- Closes the top of a post and carries the swivel of an operator panel's arm.
- The post is square steel tube, 80 x 80 with 4 mm walls and 8 mm outside corner radius. Its axis is the datum.
- On top sits a round flange, 79 mm in diameter and 8 thick, with four 6.6 mm holes in a 48 mm square about the axis.
- The panel's 8 mm cable comes up the post and on through the flange's 24 mm bore.
- Worst load: someone leans on the panel, which bends the swivel with 125 N·m in any direction.
- Nobody can reach inside the post once it is closed.
- Needed: 40 a year.

Since the post's inside is out of reach, the screws need threads in this piece and not nuts below it. That sets the thickness. I cut it from 10 mm steel plate, which gives each M6 thread ten turns.

The bending load is hardest on the screws from corner to corner, where they stand 68 mm apart: it puts 125,000 / 68 = 1,840 N on one screw. That stands 12 mm inside the post's wall, so the plate sees about 22 N·m there. Over a 30 mm strip that is some 44 MPa, which mild steel bears easily; 5 mm plate would see four times as much and have half the thread.

The outline repeats the post, 80 x 80 with 8 mm corners, so it is welded on flush. A 24 mm hole in the middle continues the flange's bore for the cable. The laser cuts the outline, and the threads are made in a jig.

The model, in OpenSCAD:

```openscad
// Post cap.

$fn = 96;

BOTH = [-1, 1];
eps = 0.01;

// The corners of an a x b hole pattern.
function four(a, b) = [for (i = BOTH, j = BOTH) [i * a / 2, j * b / 2]];

POST_W = 80;
POST_H = 80;
POST_R = 8;
POST_CAP_T = 10;
SOCKET_SCREWS = four(48, 48);
SOCKET_SCREW_D = 6;
LEAD_HOLE = 24;

module drill(d, spots, depth) {
    for (spot = spots)
        translate([spot[0], spot[1], -eps])
            cylinder(d = d, h = depth + 2 * eps);
}

// A flat blank on z = 0 with rounded corners.
module plate(length, width, t, r = 2) {
    linear_extrude(t)
        offset(r)
            square([length - 2 * r, width - 2 * r], center = true);
}

difference() {
    plate(POST_W, POST_H, POST_CAP_T, POST_R);
    drill(LEAD_HOLE, [[0, 0]], POST_CAP_T);
    drill(SOCKET_SCREW_D, SOCKET_SCREWS, POST_CAP_T);
}
```
